Design the piece between a robot's tool flange and a labelling head. Datum: the flange face and its axis.

- Flange, ISO 9409-1-50-4-M6: recess Ø31.5 H7, 6.2 deep; four M6 threads, 9 deep, at radius 25; a 6 H7 pin hole at radius 25, 45° from them.
- Head: flat roof, four M4 threads at radius 39.5, in line with the M6; two 3.1 mm holes at radius 27 for 3 mm dowels, one in line with the flange's pin, one opposite.
- The head arrives assembled, so its screws go in from the flange side. Their heads are Ø7. A key needs the roof 35 to 45 mm from the flange face.
- The head comes off and returns to the same place.
- Load: 140 N along the axis, up to 105 mm off centre.
- 600 a year.

The two screw circles are fastened from opposite sides, and that shapes the part. The M6 screws go in first, from below, down 11 mm wells to a 9 mm thick grip. The M4 screws then drop from above onto a Ø88 foot, 5 mm thick. Their heads reach in to radius 36, so the upper rim stops at 35.5 and the body between is Ø66. At 40 mm tall it leaves room for the key.

A Ø31.46 pilot, 5 long, centres it in the 6.2 deep recess without touching the bottom. Pilot and 6 mm pin hole go home together, so each is placed within 0.02 mm. The underside has two press holes for the 3 mm dowels, which bring the head back to its place. With both at radius 27 it would also go on half a turn round. So the one opposite the pin sits at radius 29, and a turned head misses its screws by 2 mm. The head's designer is asked to move that hole in the roof from 27 to 29 too; without that, the head doesn't go onto the dowels.

It is turned from 6061 hollow bar with a 25 mm bore, drilled from both ends and anodised black. The 140 N gives at most 15 N m, little for this section.

CAD program (CadQuery, mm):

```python
"""Head adapter."""

import cadquery as cq

CLEAR = {2: 2.2, 2.5: 2.7, 3: 3.2, 4: 4.3, 5: 5.3, 6: 6.6}
SLIP = 0.04
TIGHT = 0.02
DOWEL = 3
DOWEL_HOLE = 4.5
ISO_RECESS = 31.5
ISO_R = 25
ISO_PIN = 6
ADAPTER_HEIGHT, ADAPTER_D, ADAPTER_RIM, ADAPTER_FOOT, ADAPTER_SOLE, ADAPTER_BORE, ADAPTER_GRIP, CAGE_SCREW_R = 40, 66, 71, 88, 5, 25, 9, 39.5
ADAPTER_PILOT = 5
CAGE_DOWEL_X = (27, -29)  # unequal, so that a head turned half round misses its screws

low, pilot = -ADAPTER_HEIGHT, ISO_RECESS - SLIP

# Foot, neck, rim and pilot, with the bore through them
part = (
    cq.Workplane("XY", origin=(0, 0, low))
    .circle(ADAPTER_FOOT / 2).extrude(ADAPTER_SOLE)
    .faces("<Z").edges().chamfer(0.5)
    .faces(">Z").edges().chamfer(1)
    .faces(">Z").workplane()
    .circle(ADAPTER_D / 2).extrude(ADAPTER_HEIGHT - ADAPTER_SOLE - ADAPTER_GRIP)
    .faces(">Z").workplane()
    .circle(ADAPTER_RIM / 2).extrude(ADAPTER_GRIP)
    .faces(">Z").edges().chamfer(1)
    .faces(">Z").workplane()
    .circle(pilot / 2).extrude(ADAPTER_PILOT)
    .faces(">Z").edges().chamfer(0.6)
    .faces(">Z").workplane()
    .hole(ADAPTER_BORE)
)

# Flange screws, their heads sunk from below
part = (
    part.faces("<Z").workplane(origin=(0, 0, low))
    .polarArray(ISO_R, 45, 360, 4)
    .cboreHole(CLEAR[6], 11, ADAPTER_HEIGHT - ADAPTER_GRIP)
)

# Flange pin
part = (
    part.copyWorkplane(cq.Workplane("XY"))
    .pushPoints([(ISO_R, 0)])
    .hole(ISO_PIN - TIGHT, 7)
)

# Cage screws and dowels
part = (
    part.faces("<Z").workplane(origin=(0, 0, low))
    .polarArray(CAGE_SCREW_R, 45, 360, 4)
    .hole(CLEAR[4], ADAPTER_SOLE)
    .faces("<Z").workplane(origin=(0, 0, low))
    .pushPoints([(x, 0) for x in CAGE_DOWEL_X])
    .hole(DOWEL - TIGHT, DOWEL_HOLE)
)

result = part
```
